Backbone of a folding toy quadcopter, 100,000 a year. Datum: x left of centre, y to the tail, z up, in mm.
- Arm hinges: (±24, −32) with arm top at z 46.2; (±27, 26.3) at z 21.5. Each 9 mm journal rises 2.5 above its arm. The keeper on top has two sprung bumps, 0.65 high, at radius 5.4.
- Open arms point 21° forward and 26° back of square. They must stop there without rattle, and fold by 111.5° and 112.2°.
- Each rotor lifts 0.9 N, 83 mm out.
- Battery: 36.5 wide, z 16.1 to 31.1, slides in from the tail to y −23.5.
- Warm circuit board: 32 × 56, centred on (0, 5), underside z 37.5, held at (±12.6, −19.4) and (±12.6, 29.4).
- Camera brackets: screwed up against z 40 at (±20.2, −63) and (±20.2, −53).
- Belly cover: meets it at z 14.5. Its screws enter from below at (±11, −38.6), seat z 32, and (±22.2, 17), seat z 14.5.
- Canopy: closes it from above, with a skirt outside the rear walls. Its bosses sit at (±10, −50), z 47.9, and (±10, 37), z 38.8, with screws from below.
- Battery plug: 11 × 4.6, let down through the deck at (0, −25.8), with screws at (±8.5, −25.8).
- Two light boards: 10 × 8.4 × 0.8, upright at (±19.6, −68.4), turned 28°.
- Leads: the motors' run in 2.4 mm rubber sleeves at (±12.2, −30.7), z 50, and (±17.3, 27.8), z 34.4. The camera head's come up at (−19.2, −58); the neck's opening is at (0, −35.2).

Everything hangs on this piece, so the hinges come first. Lift puts 0.9 × 83 = 75 N mm on each, about 6 N across a 12 mm face. A 1 mm plate alone would flex, so each bore has a collar 13.4 mm across and 2.2 mm high. Two cross walls, 1.4 mm thick at the foot, tie the front plates together, and gussets carry the rear plates up to the deck.

The bore is 9.2 mm, with all its play set toward the open stop, so the journal already bears where the stop pushes it. The dimples lie 1.1° past each stop, so the keeper's bumps keep pressing the arm home. Walls under the plates are the open stops.

It is injection moulded in ABS. A 1.2 mm deck parts the battery bay from the board's tub. One mould half forms the tub from above and the other the bay from below, so no slide is needed. Four large windows in the deck open toward the board, but the battery's top lies only 31.4 − 31.1 = 0.3 mm under them. In flight they pass only what comes through that gap and the three small slots in the battery's lid, so they can't be counted on to cool the board. Its temperature at full lift, with the battery in, must be measured before the mould is cut.

CAD program (CadQuery, mm):

```python
"""Lower body."""

import math
import cadquery as cq

WALL, STOUT_WALL = 1.0, 1.2
DRAFT = 0.7
PLAY = 0.2
SHELL_PILOT, SHELL_CLEAR, SHELL_BOSS, SHELL_LENGTH = 1.3, 2.0, 3.8, 6
SMALL_PILOT = 1.1
SMALL_BOSS = 3.2
FRONT_HINGE, FRONT_HEADING, FRONT_FOLD = (24, -32, 46.2), -21, 111.5
REAR_HINGE, REAR_HEADING, REAR_FOLD = (27, 26.3, 21.5), 26, 112.2
ARM_LENGTH = 83
ARM_CRANK = 5.5
ARM_WIDTH = 10.6
CRANK_END = 22
ARM_TOP = 2.6
CUP_BOTTOM = -9.8
JOURNAL_D = 9
DISC_Z = 2.5
DETENT_R, DETENT_ANGLE, DETENT_D, DETENT_TIP, DETENT_H, DETENT_LEAD = 5.4, 131, 1.5, 0.65, 0.65, 1.1
STOP_PUSH = 72  # degrees from the arm: the way in which the open stop pushes its journal
CANOPY_SCREWS = [(10, -50, 47.9), (10, 37, 38.8)]  # x, y, height of the seat
BODY_BOTTOM, BODY_TOP, DECK, NOSE_FLOOR, TAIL = 14.5, 47.4, 31.4, 40, 43
BODY_PLAN = [(0, -44.5), (16.85, -44.5, 3), (16.85, -29, 2), (19.95, -24.5, 3), (19.95, TAIL), (0, TAIL)]
BAY_WALL, DECK_TOP = WALL, DECK + STOUT_WALL
STEP_Y, WAIST_END, WAIST_TOP = -31, 12, 42.8
BODY_RIM = [(-100, NOSE_FLOOR + WALL), (-60, NOSE_FLOOR + WALL), (-59.6, BODY_TOP), (-20, BODY_TOP), (WAIST_END - 0.6, WAIST_TOP), (WAIST_END, DECK_TOP)]
REAR_PARTING = REAR_HINGE[2] + PLAY + WALL
NOSE_PLAN = [(0, -78.6), (7, -78.6), (16.6, -76.9), (23.7, -74), (28.8, -69.6), (30.7, -62), (31.1, -49.5, 2), (16, -41.5), (0, -41.5)]
WING_PLAN = [(16.2, -43), (30.6, -50.5), (31.1, -49.5), (31, -38), (29.9, -29.4), (26.4, -24.6), (19.2, -20), (19.2, -24.6), (16.2, -28.8)]
COLLAR_D, COLLAR_H = 13.4, 2.2
BRACE_TOP, BRACE_Y, BRACE_T = 51.4, (-39.6, -24.5), 1.3
FRONT_STOP = [(27.3, -41.3), (30, -43), (27.3, -48.2), (24.5, -46.7)]
REAR_STOP = [(19.3, 37.3), (27, 32.3), (28.2, 34.4), (19.3, 39.9)]
GUSSET_Y = (17.3, 34)
SLEEVE_D = 2.4
SLEEVE_GRIP = 2.1
SLEEVE_AT = {True: (12.2, -30.7, 50), False: (17.3, 27.8, 34.4)}
BELLY_SCREWS = [(11, -38.6, 32), (22.2, 17, BODY_BOTTOM)]
CHEEK_SCREWS = [(20.2, -63), (20.2, -53)]
WELL_D = 3.8
BOARD_Y = 5
BOARD_Z = 37.5
BOARD_HOLES = (12.6, 24.4)
GROMMET_FLANGE = 0.7
PLUG_Y = -25.8
PLUG_SIZE = (11, 4.6)
PLUG_EARS = 8.5
LIGHT_AT = (19.6, -68.4)
LIGHT_HEADING = 28
LIGHT_SIZE = (10, 8.4)
LIGHT_T = 0.8


def both(half):
    """A closed outline from its +x half."""
    return [*(p for p in half if p[0]), *((-p[0], *p[1:]) for p in half[::-1] if p[0])]


def whole(half):
    """A closed outline from its +x half, with a corner wherever the half meets the centre line at a slant."""
    first, last = ([end] if end[1] != near[1] else [] for end, near in ((half[0], half[1]), (half[-1], half[-2])))
    side = half[1:-1]
    return [*first, *side, *last, *((-p[0], *p[1:]) for p in side[::-1])]


def pairs(places):
    return [(side * p[0], *p[1:]) for p in places for side in (1, -1)]


def polar(radius, angle):
    return radius * math.cos(math.radians(angle)), radius * math.sin(math.radians(angle))


def lean(height, draft=DRAFT):
    return abs(height) * math.tan(math.radians(draft))


def inset(points, depth):
    """The outline moved inward; corner radii follow."""
    way = math.copysign(1, sum(a[0] * b[1] - b[0] * a[1] for a, b in zip(points, [*points[1:], points[0]])))
    moved = []
    for k, p in enumerate(points):
        before, here, after = (cq.Vector(*q[:2]) for q in (points[k - 1], p, points[(k + 1) % len(points)]))
        a, b = (cq.Vector(-v.y, v.x).normalized() * way for v in (here - before, after - here))
        spot = here + (a + b) * (depth / (1 + a.dot(b)))
        moved.append((spot.x, spot.y, *(max(r - depth * math.copysign(1, a.cross(b).z * way), 0.3) for r in p[2:])))
    return moved


def outline(points):
    """A wire on XY through (x, y) or (x, y, corner radius)."""
    face = cq.Face.makeFromWires(cq.Wire.makePolygon([cq.Vector(*p[:2]) for p in points], close=True))
    for p in points:
        if len(p) > 2:
            corner = min(face.Vertices(), key=lambda v: (v.Center() - cq.Vector(*p[:2])).Length)
            face = face.fillet2D(p[2], [corner])
    return face.outerWire()


def prism(points, start, end, draft=0, axis="z"):
    """An outline drawn along an axis; with draft it narrows toward the end. Its coordinates are x y, y z or x z."""
    plane, way = {"z": ("XY", cq.Vector(0, 0, 1)), "x": ("YZ", cq.Vector(1, 0, 0)), "y": ("XZ", cq.Vector(0, 1, 0))}[axis]

    def section(shape, at):
        return outline(shape).moved(cq.Location(cq.Plane.named(plane, way * at)))

    if draft:
        return cq.Solid.makeLoft([section(points, start), section(inset(points, lean(end - start, draft)), end)], True)
    return cq.Solid.extrudeLinear(section(points, start), [], way * (end - start))


def block(x0, x1, y0, y1, start, end, draft=0):
    return prism([(x0, y0), (x1, y0), (x1, y1), (x0, y1)], start, end, draft)


def post(at, d, start, end, draft=0, end_d=None):
    """A round pin or hole of diameter d at its start."""
    origin, way = cq.Vector(at[0], at[1], start), cq.Vector(0, 0, math.copysign(1, end - start))
    end_d = d - 2 * lean(end - start, draft) if end_d is None else end_d
    if end_d == d:
        return cq.Solid.makeCylinder(d / 2, abs(end - start), origin, way)
    return cq.Solid.makeCone(d / 2, end_d / 2, abs(end - start), origin, way)


def pilot(at, start, end):
    """The cored hole for a shell screw."""
    return post(at, SHELL_PILOT + 0.05, start, end, 0.7)


def other_side(shape):
    return shape.mirror("YZ")


def twice(*shapes):
    return [*shapes, *map(other_side, shapes)]


def group(shapes):
    """Several solids on one workplane, to be joined or cut together."""
    return cq.Workplane("XY").newObject(list(shapes))


CRANK_TURN = 2 * math.degrees(math.atan2(ARM_CRANK, CRANK_END))
CRANK_RADIUS = CRANK_END / math.sin(math.radians(CRANK_TURN))


def arm_beam():
    """The cranked beam from the hinge to the motor."""
    half, turn, radius = ARM_WIDTH / 2, CRANK_TURN, CRANK_RADIUS
    sides = []
    for r in (radius + half, radius - half):
        spots = [polar(r, -90 - a) for a in (turn, turn / 2, 0)]
        sides.append([(CRANK_END + x, radius - ARM_CRANK + y) for x, y in spots])
    near, far = sides
    return (
        cq.Workplane("XY", origin=(0, 0, CUP_BOTTOM - 1))
        .moveTo(*near[0])
        .threePointArc(near[1], near[2])
        .lineTo(ARM_LENGTH, near[2][1])
        .lineTo(ARM_LENGTH, far[2][1])
        .lineTo(*far[2])
        .threePointArc(far[1], far[0])
        .close()
        .extrude(ARM_TOP - CUP_BOTTOM + 2, taper=DRAFT)
        .val()
    )


def hinge_place(front, side):
    """An open arm's place; side 1 is the left."""
    (x, y, z), heading = (FRONT_HINGE, FRONT_HEADING) if front else (REAR_HINGE, REAR_HEADING)
    return cq.Location((side * x, y, z), (0, 0, 1), heading if side > 0 else 180 - heading)


def hinge_bore(front, side):
    """A hinge's bore, and the detent's dimples for the open and the folded arm. All the bore's play lies toward the open stop, so the journal can't give way to it."""
    swing, top = side * (FRONT_FOLD if front else -REAR_FOLD), PLAY + COLLAR_H
    past, centre = math.copysign(DETENT_LEAD, swing), polar(PLAY / 2, 180 + math.copysign(STOP_PUSH, swing))
    dimples = [post(polar(DETENT_R, DETENT_ANGLE + turn + end), DETENT_D + 0.02, DISC_Z, DISC_Z - DETENT_H - 0.01, end_d=DETENT_TIP) for turn in (0, 180) for end in (-past, swing + past)]
    cuts = [post(centre, JOURNAL_D + PLAY, 0, top + 1), post(centre, JOURNAL_D + 0.8, PLAY, PLAY + 0.3, end_d=JOURNAL_D + PLAY), *dimples]
    return [cut.moved(hinge_place(front, side)) for cut in cuts]


def open_stop(front):
    """The wall under a left hinge's plate that the open arm meets."""
    z = (FRONT_HINGE if front else REAR_HINGE)[2]
    arm = arm_beam() if front else arm_beam().mirror("XZ")
    return prism(FRONT_STOP if front else REAR_STOP, z + 2 * PLAY, z - 5.2, 0.6).cut(arm.moved(hinge_place(front, 1)))


def hinge_braces():
    """Over the front hinges, thick plates tied together by two cross walls; over the rear hinges, gussets up to the deck."""
    (ahead, behind), half, plate = BRACE_Y, BRACE_T / 2, FRONT_HINGE[2] + PLAY + COLLAR_H

    def slab(y0, y1, foot):
        return block(-40, 40, y0, y1, foot, BRACE_TOP, 0.6)

    def gusset(y, inner, knee, outer):
        profile = [(inner, BODY_TOP), (outer, BODY_TOP), (outer - 0.1, plate), (knee, BRACE_TOP), (inner, BRACE_TOP)]
        return prism(profile, y - 2, y + 2, axis="y").intersect(slab(y - half, y + half, BODY_TOP - 0.1))

    wing = prism(inset(WING_PLAN, 0.1), BODY_TOP - 0.5, plate, 3).intersect(slab(ahead - half, behind + half, BODY_TOP - 0.6))
    side = prism(inset(both(BODY_PLAN), 0.01), BODY_TOP - 0.5, BRACE_TOP, 0.55).cut(prism(inset(both(BODY_PLAN), STOUT_WALL - 0.05), BRACE_TOP, BODY_TOP - 0.5, 0.55))
    cross = [block(-16.2, 16.2, y - half - 0.05, y + half + 0.05, NOSE_FLOOR + 0.5, BRACE_TOP, 0.6) for y in (ahead, SLEEVE_AT[True][1])]
    rear_profile = [(19, REAR_PARTING - 0.5), (25.4, REAR_PARTING - 0.5), (25.4, REAR_PARTING + 1.4), (19, DECK + 0.6)]
    rear = [prism(rear_profile, y - 2, y + 2, axis="y").intersect(block(0, 30, y - half, y + half, REAR_PARTING - 0.6, DECK_TOP, 0.6)) for y in GUSSET_Y]
    return [side.intersect(slab(ahead - half, behind + half, BODY_TOP - 0.6)), *cross, *twice(wing, gusset(ahead, 16, 23, 29.4), gusset(behind, 19.2, 21, 25), *rear)]


def screw_well(body, x, y, floor, seat):
    return body.union(post((x, y), WELL_D + 2 * WALL + 2 * lean(seat - floor), floor + 0.3, seat, DRAFT)).cut(
        group([post((x, y), WELL_D + 2 * lean(seat - floor), floor, seat - WALL, DRAFT), post((x, y), SHELL_CLEAR, floor, seat)])
    )


BOARD_SCREWS = pairs([(BOARD_HOLES[0], BOARD_Y + s * BOARD_HOLES[1]) for s in (-1, 1)])
CANOPY_WELLS = list(zip(pairs(CANOPY_SCREWS), (NOSE_FLOOR, NOSE_FLOOR, DECK, DECK)))
REAR_PLATE = [(19, 11.4), (33.2, 21.4, 2), (33.8, 27.4, 3), (31.9, 32.1, 3), (19, 40.2)]
NECK_HOLE, LEAD_HOLE, LEAD_SLOT = (0, -35.2), (-19.2, -58), (9.4, 4.4)  # the slot passes the head's JST SH plugs, 7 x 2.8 over their grips


def light_place(side):
    """A light board stands on the nose floor, its parts toward the lens."""
    spot = (side * LIGHT_AT[0], LIGHT_AT[1], NOSE_FLOOR + WALL + LIGHT_SIZE[1] / 2)
    return cq.Location(spot, (0, 0, 1), side * LIGHT_HEADING) * cq.Location((0, 0, 0), (1, 0, 0), 90)


BAY_HALF = BODY_PLAN[-2][0] - lean(BODY_TOP - BODY_BOTTOM, 0.6) - BAY_WALL


def under_body():
    """The battery bay and the neck, open below."""
    plan = prism(inset(both(BODY_PLAN), lean(BODY_TOP - BODY_BOTTOM, 0.6) + BAY_WALL), BODY_BOTTOM - 1, NOSE_FLOOR, 0.55)
    return plan.cut(block(-30, 30, STEP_Y - 0.5, 60, 60, DECK, 1), block(-30, 30, TAIL - 3, 60, 0, 60)).fuse(block(-BAY_HALF, BAY_HALF, TAIL - 5, TAIL + 5, BODY_BOTTOM - 1, DECK, 0.55))


def window(places, width, height, radius, start, depth):
    """Rectangular openings with round corners."""
    return cq.Workplane("XY", origin=(0, 0, start)).pushPoints(places).rect(width, height).extrude(depth).edges("|Z").fillet(radius)


def make_trunk():
    trunk = (
        cq.Workplane(obj=prism(both(BODY_PLAN), BODY_TOP, BODY_BOTTOM, 0.6))
        .union(prism(whole(NOSE_PLAN), BODY_TOP, NOSE_FLOOR, DRAFT))
        .union(group(twice(prism(WING_PLAN, FRONT_HINGE[2] + PLAY, BODY_TOP))))
        .cut(prism(inset(both(BODY_PLAN), STOUT_WALL), BODY_TOP, DECK_TOP, 0.6).intersect(block(-30, 30, STEP_Y + WALL - 0.1, 60, 60, DECK_TOP, 0.6)))
        .cut(group(prism(inset(plan, STOUT_WALL), BODY_TOP, NOSE_FLOOR + WALL, 0.6) for plan in (both(BODY_PLAN), whole(NOSE_PLAN))))
    )
    # The walls fall toward the tail, and end where the canopy's skirt takes over
    trunk = trunk.cut(prism([*BODY_RIM, (60, DECK_TOP), (60, 50), (BODY_RIM[0][0], 50)], -40, 40, axis="x"))
    side = BODY_PLAN[-2][0]
    half = side - lean(BODY_TOP - REAR_PARTING, 0.6)
    skirt = prism([(half, REAR_PARTING), (side + 1, REAR_PARTING), (side + 1, DECK + 2), (half - lean(DECK + 2 - REAR_PARTING, 0.55), DECK + 2)], WAIST_END - 1, TAIL + 1, axis="y")
    reach = prism([(WAIST_END + 0.6, REAR_PARTING), (60, REAR_PARTING), (60, DECK_TOP), (WAIST_END, DECK_TOP)], 0, 40, axis="x")
    return trunk.cut(group(twice(skirt.intersect(reach))))


def make_lower_body():
    body = (
        make_trunk()
        .union(group(twice(prism(REAR_PLATE, REAR_HINGE[2] + PLAY, REAR_HINGE[2] + PLAY + WALL))))
        .union(group(hinge_braces()))
    )
    for front, (x, y, z) in ((True, FRONT_HINGE), (False, REAR_HINGE)):
        body = body.union(group(twice(post((x, y), COLLAR_D, z + PLAY, z + PLAY + COLLAR_H), open_stop(front))))
        body = body.cut(group([*hinge_bore(front, 1), *hinge_bore(front, -1)]))
    # Forks that grip the sleeves on the motors' leads
    x, y, z = SLEEVE_AT[False]
    body = body.union(group(twice(block(x - 2.1, x + 2.1, y - 0.7, y + 0.7, DECK + 0.5, z + 1.4, 0.6))))
    body = body.cut(group(block(x - SLEEVE_GRIP / 2, x + SLEEVE_GRIP / 2, y - 1, y + 1, z + 2, z - SLEEVE_D / 2, 0.6) for x, y, z in pairs(SLEEVE_AT.values())))
    x, y, seat = BELLY_SCREWS[1]
    body = body.union(group(twice(prism([(19, y - 2), (x + 1.9, y - 2, 1.5), (x + 1.9, y + 2, 1.5), (19, y + 2)], REAR_HINGE[2] + 0.5, seat, DRAFT))))
    body = body.cut(group([under_body()]))
    x, y, seat = BELLY_SCREWS[0]
    body = body.union(group(twice(post((x, y), SHELL_BOSS + 0.3, NOSE_FLOOR + 0.5, seat, 1))))
    body = body.cut(group(pilot((x, y), seat, seat + SHELL_LENGTH) for x, y, seat in pairs(BELLY_SCREWS)))
    for (x, y, seat), floor in CANOPY_WELLS:
        body = screw_well(body, x, y, floor, seat)
    for at in BOARD_SCREWS:
        body = body.union(post(at, SHELL_BOSS + 0.4, DECK + 0.5, BOARD_Z - GROMMET_FLANGE, DRAFT))
        body = body.cut(pilot(at, BOARD_Z - GROMMET_FLANGE, DECK + 0.9))
    for at in pairs([(PLUG_EARS, PLUG_Y)]):
        body = body.union(post(at, SMALL_BOSS, DECK + 0.5, DECK - 3.4, DRAFT))
        body = body.cut(post(at, SMALL_PILOT, DECK_TOP, DECK - 2.5))
    for side in (1, -1):
        place = cq.Location((side * LIGHT_AT[0], LIGHT_AT[1], 0), (0, 0, 1), side * LIGHT_HEADING) * cq.Location((0, -LIGHT_T, 0))
        for end in (1, -1):
            fork = [(end * x, y) for x, y in ((3.9, -1.1), (6.1, -1.1), (6.1, LIGHT_T + 1.1), (3.9, LIGHT_T + 1.1))]
            body = body.union(prism(fork, NOSE_FLOOR + 0.5, NOSE_FLOOR + 3.4).moved(place))
        board = block(-LIGHT_SIZE[0] / 2 - 0.15, LIGHT_SIZE[0] / 2 + 0.15, -LIGHT_SIZE[1] / 2, 9, -0.1, LIGHT_T + 0.1)
        body = body.cut(board.moved(light_place(side)))
    # Openings: cheek screws, leads, battery plug, and air for the board
    floor, depth = NOSE_FLOOR - 0.1, WALL + 0.2
    lead = (LEAD_HOLE[0] - LEAD_SLOT[1] / 2 + LEAD_SLOT[0] / 2, LEAD_HOLE[1])
    body = (
        body.cut(cq.Workplane("XY", origin=(0, 0, floor)).pushPoints(pairs(CHEEK_SCREWS)).circle(SHELL_CLEAR / 2).extrude(depth))
        .cut(window([lead], *LEAD_SLOT, 1, floor, depth))
        .cut(window([NECK_HOLE], 14, 6.4, 2, floor, depth))
    )
    floor, depth = DECK - 0.1, STOUT_WALL + 0.2
    vents = pairs([(8, BOARD_Y + 0.5 + s * 10.5) for s in (-1, 1)])
    return (
        body.cut(window([(0, PLUG_Y + 3)], PLUG_SIZE[0] + PLAY, PLUG_SIZE[1] + 6 + PLAY, 0.3, floor, depth))
        .cut(window(vents, 13.6, 18.6, 2, floor, depth))
    )


result = make_lower_body()
```
